- Holds two insulated M8 power studs and an overload relay in the cable room of a resistor.
- Datum: x from the centre plane, y down from the cover's outside, z from mid-length. The studs point toward negative z.
- Studs at x = 30 and 66, y = 190. Their insulators have 14 mm square spigots and seat on a plane at z = −172.
- Relay on the same plane, centred at x = −60, y = 191.5, held by two ST3.9 screws 73 mm apart in x.
- Floor guard: upper face at y = 236, with screw holes at x = −90, 0 and 100, z = −160. Its side rims reach up to y = 222.5.
- Side plate: inner face at x = 123.5, with screw holes at y = 170 and 210, z = −160.
- Load: 6 Nm about a stud's axis as its nut is tightened.
- Warm air, bonded to earth. 1,000 a year.

A spanner on a stud tries to twist the bracket in its own plane, so I fix it on two sides at right angles: a 20 mm foot on the guard with three screws, and a 20 mm ear on the side plate with two. It is one laser-cut blank of 1.5 mm galvanised steel with two bends. Screws cut their threads in 3.1 mm holes, which also bonds the bracket to both neighbours.

The stud holes are 14.5 mm squares with 2 mm corners. They stop the insulators turning: 6 Nm shared by four flats at a 5 mm lever is about 300 N on each. A round hole would leave only friction.

The face is 80 mm high, from y = 156 to 236, and carries studs and relay side by side. The ear ends at y = 221, just above the guard's rim. The face ends 6 mm short of the side plate except where the ear joins it.

CAD program (build123d, mm):

```python
"""Terminal bracket."""

from math import copysign
from build123d import *

MESH_PITCH = 7.5
PILOT = 3.1
T = 1.5
WIDTH = 250
INNER_X = WIDTH / 2 - T
TAB_Y = 236
GUARD_RIM = 15
BRACKET_Z, BRACKET_H, BRACKET_LEG, BRACKET_END, BRACKET_NOTCH = -172, 80, 20, -105, 6
BRACKET_SCREW_Z = BRACKET_Z + 12
FOOT_SCREWS_X, EAR_SCREWS_Y = (-90, 0, 100), (170, 210)
STUDS_X = (30, 66)
STUD_Y = 190
SPIGOT_R = 2
SPIGOT_HOLE = 14.5
RELAY_X = -8 * MESH_PITCH
RELAY_Y = 191.5
RELAY_FIX = 73


def bend(plane, corner, legs, span, t=T):
    """A right-angle bend in sheet: its outside corner and signed legs in the plane, and its span along the normal."""
    a, b = legs
    u, v = copysign(t, a), copysign(t, b)
    with BuildPart() as part:
        with BuildSketch(plane.offset(min(span))) as section:
            with Locations(corner):
                Polygon((0, 0), (a, 0), (a, v), (u, v), (u, b), (0, b), align=None)
            outside, inside = section.vertices().sort_by_distance(corner)[:2]
            fillet(inside, t)
            fillet(section.vertices().sort_by_distance(outside)[0], 2 * t)
        extrude(amount=max(span) - min(span), dir=plane.z_dir)
    return part.part


with BuildPart() as bracket:
    add(bend(Plane.YZ, (TAB_Y, BRACKET_Z), (-BRACKET_H, BRACKET_LEG), (BRACKET_END, INNER_X - BRACKET_NOTCH)))
    add(bend(Plane.ZX, (BRACKET_Z, INNER_X), (BRACKET_LEG, -BRACKET_NOTCH), (TAB_Y - BRACKET_H, TAB_Y - GUARD_RIM)))
    with BuildSketch(Plane.XY.offset(BRACKET_Z)), Locations([(x, STUD_Y) for x in STUDS_X]):
        RectangleRounded(SPIGOT_HOLE, SPIGOT_HOLE, SPIGOT_R)
    extrude(amount=T, mode=Mode.SUBTRACT)
    with Locations((RELAY_X, RELAY_Y, BRACKET_Z + T)), GridLocations(RELAY_FIX, 0, 2, 1):
        Hole(PILOT / 2, T)
    with Locations(Plane.ZX.offset(TAB_Y)), Locations([(BRACKET_SCREW_Z, x) for x in FOOT_SCREWS_X]):
        Hole(PILOT / 2, T)
    with Locations(Plane.YZ.offset(INNER_X)), Locations([(y, BRACKET_SCREW_Z) for y in EAR_SCREWS_Y]):
        Hole(PILOT / 2, T)

result = bracket.part
```
